Between each end of a wheel roller's fixed axle and the aluminium side plate sits a part that sets their distance and takes the roller's thrust. From the axle's shoulder outward: the journal is 12.03 mm in diameter; the roller's rubbery end has a 29 mm recess reaching 2 mm out; the plate begins at 3.5 mm, with a pocket 18.2 mm wide and its floor at 11 mm. The plate's face slants across the pocket at 45° and meets the axle's centre line at 4 mm, so one side of the pocket has no wall. On the inner side a bronze washer, 16.2 x 28 mm, runs against it with up to 1.27 kN, while 2.6 kN of radial load passes to the plate and an M8 rod clamps the stack; dust should be kept off the needle bearing behind the washer. The yearly number is 2,560.

At 2,560 a year this should come off a bar lathe in one go, so it is a plain flanged ring in free-cutting 11SMnPb30, zinc-plated outside with the bore and the flange's washer face masked: the washer would rub soft zinc off next to the needles.

- The 12 mm bore presses onto the journal. The total length of 11 mm fills the distance from shoulder to pocket floor, so the clamp squeezes solid metal.
- The flange is 26 mm across. Over the washer's 16.2 mm bore that leaves 325 mm², and 1,270 N gives 3.9 MPa. It also covers the bearing's end, with 1.5 mm of air to the recess.
- At 2.5 mm thick, the flange stays 1 mm clear of the plate.
- The 18 mm barrel centres the axle in the pocket. About 7 mm of it bears there on the deep side, running out to nothing on the other, where the plate's face slants away. That leaves some 84 mm² of the full 18 x 7, so 2.6 kN presses on the aluminium with 31 MPa.

The part in build123d (millimetres):

```python
"""Roller spacer. It is clamped on the axle's shoulder; its flange takes the thrust washer and shields the needles."""

from build123d import *

EDGE = 0.5  # lead-in chamfer
CORE_HALF = 61
SPACER_FLANGE = 26
SPACER_FLANGE_T = 2.5
SPACER_D = 18
SPACER_BORE = 12
SPACER_SEAT = 72


def outline(corners):
    """A face through corners (x, y) or (x, y, radius)."""
    area = sum(a[0] * b[1] - b[0] * a[1] for a, b in zip(corners, [*corners[1:], corners[0]]))
    with BuildSketch() as face:
        Polygon(*[c[:2] for c in (corners if area > 0 else corners[::-1])], align=None)
        for x, y, *radius in corners:
            if radius:
                fillet(face.vertices().sort_by_distance((x, y, 0))[0], radius[0])
    return face.sketch


SPACER_L = SPACER_SEAT - CORE_HALF
SPACER_OUTSIDE = [(SPACER_FLANGE / 2, 0), (SPACER_FLANGE / 2, SPACER_FLANGE_T), (SPACER_D / 2, SPACER_FLANGE_T), (SPACER_D / 2, SPACER_L - EDGE), (SPACER_D / 2 - EDGE, SPACER_L)]
profile = [(SPACER_BORE / 2, 0), *SPACER_OUTSIDE, (SPACER_BORE / 2, SPACER_L)]

with BuildPart() as body:
    with BuildSketch(Plane.XZ):
        add(outline(profile))
    revolve(axis=Axis.Z)

result = body.part
```
